- Carries a robot's wrist between two supports, with the motor that bends it.
- Origin: wrist centre; x forward, y left, z up.
- Rear joint at x = −365: 116 mm spigot, twelve M5 on 132 mm, one 4 mm dowel.
- Right: reducer seated at y = −60, flange 90 mm, pilot 72 mm, eight M4 on 82 mm.
- Left: bearing support seated at y = 60, flange 76 mm, pilot 53 mm, four M4 on 65 mm.
- The wrist between them is 91 mm wide.
- Motor, 60 mm square and 95 long, lies across at x = −189.9. Its plate, 104 × 78 mm, rests at y = −57 on four M5 at ±42, ±30.
- Covers on y = ±65: six M4 each, x = 0, −130, −260, z = ±55.
- A belt under the right cover drives the reducer. The block of its tension screw sits on y = −65: two M4 at x = −116, z = ±11.
- The wrist's four leads, 5 mm each, come in through the rear joint. Their clip sits inside the left cheek at y = 53, on one M6 through the cheek at x = −272, z = −17.
- Two of them go on to a tray on y = 65, under the left cover: four M4, at x = −65, z = ±26.5 and x = −199, z = ±41. They run beneath it at z = −1 to −14, as far forward as x = −74.
- A 5 mm pin from the left, at x = −6, z = −68, sets the wrist's zero.
- Peak loads: 412 N m bending, 216 N m twist. Low mass matters.
- 300 a year.

A hollow body with a fork, openings on both sides and a round rear end would need many welded pieces. At 300 a year I make it a cored sand casting in A356, heat-treated to T6 at the foundry. Aluminium keeps the mass down.

The rear end is round for the joint, and flows into a box 124 mm high. The fork's inner faces are 94 mm apart, 1.5 mm clear of the wrist on each side, and the tips are rounded at 62 mm about the bending axis.

Top and bottom walls are about 6.5 mm. The right cheek is about 16 mm, because the motor plate's pocket takes 8 mm of it and the M5 threads need the 8 mm that remain. The left cheek is about 8 mm.

Both cheeks are machined first, with the seats for reducer and bearing support, then the rear end. A window in the left cheek gives access to the inside.

CAD program (CadQuery, mm):

```python
"""Forearm."""

import math
import cadquery as cq

FOREARM_LENGTH = 630
DRAFT = 1.2
ALLOY_STOCK = 2.5
LEAD_IN = 0.8
PITCH = {4: 0.7, 5: 0.8}
CLEAR = {6: 6.6}
POINT = 0.3  # a 118 degree drill's point, by its diameter


def sin(degrees):
    return math.sin(math.radians(degrees))


def cos(degrees):
    return math.cos(math.radians(degrees))


def lean(height):
    """The draft over that height."""
    return abs(height) * sin(DRAFT) / cos(DRAFT)


def on(face, height=0.0):
    return cq.Workplane(face).workplane(offset=height)


def corners(*points):
    """Corners (u, v, radius), anticlockwise, as the discs (u, v, radius) that round them; a hollow corner's radius is negative."""
    discs = []
    for before, here, after in zip(points[-1:] + points, points, points[1:] + points[:1]):
        corner = cq.Vector(*here[:2])
        a, b = (cq.Vector(*before[:2]) - corner).normalized(), (cq.Vector(*after[:2]) - corner).normalized()
        centre = corner + (a + b) * (here[2] / abs(a.cross(b).z))
        discs.append((centre.x, centre.y, math.copysign(here[2], b.cross(a).z)))
    return discs


def tangents(discs, inset=0.0):
    """For each disc: its centre and radius, and the directions of the points where a band round all of them meets and leaves it."""
    ways = [math.degrees(math.atan2(b[1] - a[1], b[0] - a[0]) - math.acos((a[2] - b[2]) / math.dist(a[:2], b[:2]))) for a, b in zip(discs, discs[1:] + discs[:1])]
    return [(u, v, r - inset, a, a + (b - a) % 360 if r > 0 else a - (a - b) % 360) for (u, v, r), a, b in zip(discs, ways[-1:] + ways, ways)]


def band(work, discs, inset=0.0):
    """The outline of arcs and straights that runs round the discs."""
    arcs = [[(u + r * cos(t), v + r * sin(t)) for t in (a, (a + b) / 2, b)] for u, v, r, a, b in tangents(discs, inset)]
    outline = work.moveTo(*arcs[-1][2])
    for start, middle, end in arcs:
        outline = outline.lineTo(*start).threePointArc(middle, end)
    return outline.close()


def block(face, u0, u1, v0, v1, low, high, r):
    """A block on a face that looks along Y, with its upright edges rounded."""
    return (
        on(face, low)
        .moveTo((u0 + u1) / 2, (v0 + v1) / 2)
        .rect(u1 - u0, v1 - v0)
        .extrude(high - low)
        .edges("|Y")
        .fillet(r)
    )


def turned(profile):
    """A body of revolution about Z; the profile is (radius, height)."""
    return cq.Workplane("XZ").polyline(profile).close().revolve(360, (0, 0, 0), (0, 1, 0)).val()


def placed(spots, tool):
    """The tool at each of the spots."""
    return spots.eachpoint(lambda loc: tool.moved(loc), True)


def bspline(poles):
    """The evenly knotted cubic with those poles, clamped at its ends."""
    last = len(poles) - 3
    points = [poles[0]]
    for i in range(1, last):
        a, b = min(i, 2), min(last - i, 2)
        before = (poles[i] + poles[i + 1] * a) * (1 / (1 + a))
        after = (poles[i + 1] * b + poles[i + 2]) * (1 / (1 + b))
        points.append((before + after) * 0.5)
    points.append(poles[-1])
    ends = [(poles[1] - poles[0]) * 3, (poles[-1] - poles[-2]) * 3]
    return cq.Edge.makeSpline(points, tangents=ends, parameters=[float(i) for i in range(last + 1)], scale=False)


def section(x, y0, y1, z0, z1, n, steps=24):
    """The outline across X at x, widest at z = 0, with draft toward z0 and z1. n: 2 an ellipse, 3 full, 8 nearly square."""
    turns = [180 * k / steps for k in (0, 1 / 3, *range(1, steps), steps - 1 / 3, steps)]
    unit = [cq.Vector(cos(a), sin(a) * (a < 180)) * (1 / (abs(cos(a)) ** n + abs(sin(a)) ** n) ** (1 / n)) for a in turns]
    halves = [[cq.Vector(x, (y0 + y1) / 2 + ((y1 - y0) / 2 - lean(high) * p.y) * p.x, high * p.y) for p in unit] for high in (z1, z0)]
    return cq.Wire.assembleEdges([bspline(poles) for poles in halves])


def flowing(rows, count):
    """A smooth solid through rows (x, y0, y1, z0, z1, n), lofted at even steps on curves that never overshoot them."""
    steps = [math.hypot(b[0] - a[0], max(abs(v - u) for u, v in zip(a[1:5], b[1:5]))) for a, b in zip(rows, rows[1:])]
    rates = [[(v - u) / h for u, v in zip(a, b)] for a, b, h in zip(rows, rows[1:], steps)]
    slopes = [rates[0], *([2 * p * q / (p + q) if p * q > 0 else 0 for p, q in zip(a, b)] for a, b in zip(rates, rates[1:])), rates[-1]]
    ends, sections = [0], []
    for step in steps:
        ends.append(ends[-1] + step)
    for s in (i * ends[-1] / (count - 1) for i in range(count)):
        k = min(sum(end <= s for end in ends), len(steps)) - 1
        t, h = (s - ends[k]) / steps[k], steps[k]
        row = [(1 + 2 * t) * (1 - t) ** 2 * a + t * (1 - t) ** 2 * h * p + t * t * (3 - 2 * t) * b + t * t * (t - 1) * h * q for a, b, p, q in zip(rows[k], rows[k + 1], slopes[k], slopes[k + 1])]
        sections.append(section(*row))
    return cq.Workplane(obj=cq.Solid.makeLoft(sections))


def pilot(d, mouth):
    """A bore with a lead-in at the height of its mouth."""
    r = d / 2
    return turned([(0, 0), (r, 0), (r, mouth - LEAD_IN), (r + LEAD_IN + 0.1, mouth + 0.1), (0, mouth + 0.1)])


def drilled(d, depth, drill, drill_depth):
    r, core = d / 2, drill / 2
    return turned([(0, -drill_depth - POINT * drill), (core, -drill_depth), (core, -depth), (r, -depth), (r, 1), (0, 1)])


def tapped(d, depth):
    drill = math.floor((d - PITCH[d]) * 10 + 0.51) / 10
    return drilled(d, depth, drill, depth + 3 * PITCH[d])


def tapped_through(d, thick):
    return tapped(d, thick + 2.5 * PITCH[d])


def reamed(d, depth):
    return drilled(d, depth, d - 0.2, depth + 2)


NOSE_R = 75
NOSE_END = 249
J4_SCREWS = 12
J4_FLANGE_CIRCLE = 132
RING_FROM = NOSE_END + 1
RING_WIDE = 15
RING_SPIGOT = 116
JACK_SCREW_SPREAD = 11
FOREARM_END = RING_FROM + RING_WIDE - FOREARM_LENGTH
FORE_AT = cq.Plane((FOREARM_END, 0, 0), (0, 1, 0), (-1, 0, 0))
FORE_HALF, CHEEK_Y, FORK_Y, FORK_WIDE_Y, FORK_ROOT, FORE_WALL, COVER_BACK = 62, 65, 47, 53, -122, 6, -304
FORE_ROWS = [(-358, 73.5, 73.5, 2), (-347, 68.5, 68.5, 2), (-332, 67, 66.5, 2.3), (-303, 69, 64.5, 5.5), (-275, 71, 63, 18), (-235, 71.5, FORE_HALF, 30), (-120, 71.5, FORE_HALF, 30)]  # x, half width, half height, fullness
COVER_SCREWS = [(x, side * 55) for x in (0, -130, -260) for side in (1, -1)]
RIGHT, LEFT = cq.Plane((0, 0, 0), (1, 0, 0), (0, -1, 0)), cq.Plane((0, 0, 0), (1, 0, 0), (0, 1, 0))
J5_SEAT = 60
J5_FLANGE = 90
J5_PILOT = 72
J5_CIRCLE = 82
J5_SCREWS = 8
J5_MOTOR_Y = -57
J5_MOTOR = cq.Plane((-189.9, J5_MOTOR_Y, 0), (1, 0, 0), (0, -1, 0))  # for a 520 mm belt
J5_SLOTS = [(u, v) for u in (-42, 42) for v in (-30, 30)]
JACK_BLOCK_X = -116
TRUNNION_PILOT, TRUNNION_FLANGE, TRUNNION_CIRCLE, TRUNNION_THICK = 53, 76, 65, 5
TRUNNION_SEAT = CHEEK_Y - TRUNNION_THICK
ZERO_LUG = (-6, -68)
LEAD_CLIP = cq.Plane((-272, 53, -17), (0, 0, -1), (0, -1, 0))  # a pad in the left wall
TRAY_POST = (-65, 26.5)
TRAY_GROOVE = (1, 14, 6)
TRAY_SCREWS = [(u, side * v) for u, v in (TRAY_POST, (-199, 41)) for side in (1, -1)]
J4_DOWEL = (4, 7)  # diameter, and depth in the forearm


def forearm_skin():
    tip = [(FORE_HALF * cos(a), FORE_ROWS[-1][1], FORE_HALF * sin(a), FORE_ROWS[-1][3]) for a in (90, 70, 50, 35, 18, 4)]
    rows = [(FOREARM_END - ALLOY_STOCK - 2, NOSE_R, NOSE_R, 2), *FORE_ROWS, *tip]
    gap = corners((FORK_ROOT, -FORK_WIDE_Y, 34), (-50, -FORK_WIDE_Y, 8), (-41, -FORK_Y, 8), (90, -FORK_Y, 3), (90, FORK_Y, 3), (-41, FORK_Y, 8), (-50, FORK_WIDE_Y, 8), (FORK_ROOT, FORK_WIDE_Y, 34))
    fork = cq.Solid.makeLoft([band(cq.Workplane("XY", origin=(0, 0, z)), gap, -lean(z)).val() for z in (-70, 0, 70)], True)
    lug = band(
        cq.Workplane("XZ", origin=(0, 63, 0)),
        [(*ZERO_LUG, 8), (ZERO_LUG[0] + 6, -53, 4), (ZERO_LUG[0] - 16, -53, 4)],
    ).extrude(63 - FORK_Y - 1)
    # draft on both ends of the lug
    drafted = (
        cq.Workplane("YZ")
        .polyline([(FORK_Y + 1.5, -40), (62.5, -40), (62.5 - lean(40), -80), (FORK_Y + 1.5 + lean(40), -80)])
        .close()
        .extrude(40, both=True)
    )
    return (
        flowing([(x, -wide, wide, -high, high, n) for x, wide, high, n in rows], 48)
        .cut(cq.Workplane(obj=fork))
        .union(lug.intersect(drafted))
    )


def forearm_core():
    rows = [(FOREARM_END - 30, 52, 52, 2), (FOREARM_END + 12, 52, 52, 2), (-332, 58, 58, 2.2), (-303, 58, 57.5, 3.5), (-275, 57, 56.5, 4.5), (-235, 57, 55.5, 5), (FORK_ROOT - FORE_WALL - 2, 57, 55.5, 5)]
    return (
        flowing([(x, -(wide if x < -290 else wide - 8), wide, -high, high, n) for x, wide, high, n in rows], 20)
        .union(block(J5_MOTOR, -36, 36, -33, 33, -20, 40, 5))
        .union(block(LEFT, -246, -136, -34, 34, 35, 97, 16))
        .cut(block(LEAD_CLIP, -28, 10, -11, 11, -10, 0, 5).faces("<Y").edges().fillet(2))
    )


forearm = forearm_skin().cut(forearm_core())

# cover faces
for face in (LEFT, RIGHT):
    forearm = forearm.cut(block(face, COVER_BACK - 1, 75, -80, 80, CHEEK_Y, CHEEK_Y + 7, 10))

# motor plate pocket and lead groove
forearm = forearm.cut(block(J5_MOTOR, -56, 62, -42, 42, 0, CHEEK_Y + J5_MOTOR_Y, 7))
forearm = forearm.cut(block(LEFT, -146, -74, *TRAY_GROOVE[:2], CHEEK_Y - TRAY_GROOVE[2], CHEEK_Y, 5))

# end face and ring pilot
forearm = forearm.cut(on(FORE_AT).circle(NOSE_R + 3).extrude(ALLOY_STOCK + 2.5))
forearm = forearm.cut(placed(on(FORE_AT, -4), pilot(RING_SPIGOT, 4)))

# J5 flange seat and pilot
forearm = forearm.cut(on(RIGHT, J5_SEAT).circle((J5_FLANGE + 1) / 2).extrude(CHEEK_Y - J5_SEAT))
forearm = forearm.cut(placed(on(RIGHT, FORK_Y - 1), pilot(J5_PILOT, J5_SEAT - FORK_Y + 1)))

# trunnion seat and pilot
forearm = forearm.cut(on(LEFT, TRUNNION_SEAT).circle((TRUNNION_FLANGE + 1) / 2).extrude(TRUNNION_THICK))
forearm = forearm.cut(placed(on(LEFT, FORK_Y - 1), pilot(TRUNNION_PILOT, TRUNNION_SEAT - FORK_Y + 1)))

# J4 screws and dowel
forearm = forearm.cut(placed(on(FORE_AT).polarArray(J4_FLANGE_CIRCLE / 2, 15, 360, J4_SCREWS), tapped(5, 9.5)))
forearm = forearm.cut(placed(on(FORE_AT).pushPoints([(J4_FLANGE_CIRCLE / 2, 0)]), reamed(*J4_DOWEL)))

# cover screws
for face in (LEFT, RIGHT):
    forearm = forearm.cut(placed(on(face, CHEEK_Y).pushPoints(COVER_SCREWS), tapped(4, 11)))

# J5 screws, motor plate screws and jack block screws
forearm = forearm.cut(placed(on(RIGHT, J5_SEAT).polarArray(J5_CIRCLE / 2, 22.5, 360, J5_SCREWS), tapped(4, 14)))
forearm = forearm.cut(placed(on(J5_MOTOR).pushPoints(J5_SLOTS), tapped_through(5, 13)))
forearm = forearm.cut(placed(on(RIGHT, CHEEK_Y).pushPoints([(JACK_BLOCK_X, side * JACK_SCREW_SPREAD) for side in (1, -1)]), tapped(4, 8)))

# trunnion screws, lead clip hole and tray screws
forearm = forearm.cut(placed(on(LEFT, TRUNNION_SEAT).polarArray(TRUNNION_CIRCLE / 2, 45, 360, 4), tapped(4, 14)))
forearm = forearm.cut(on(LEAD_CLIP, 1).circle(CLEAR[6] / 2).extrude(-14))
forearm = forearm.cut(placed(on(LEFT, CHEEK_Y).pushPoints(TRAY_SCREWS), tapped(4, 7.5)))

# J5 zero hole
forearm = forearm.cut(placed(on(LEFT, 62).pushPoints([(ZERO_LUG[0], -ZERO_LUG[1])]), reamed(5, 15)))

result = forearm
```
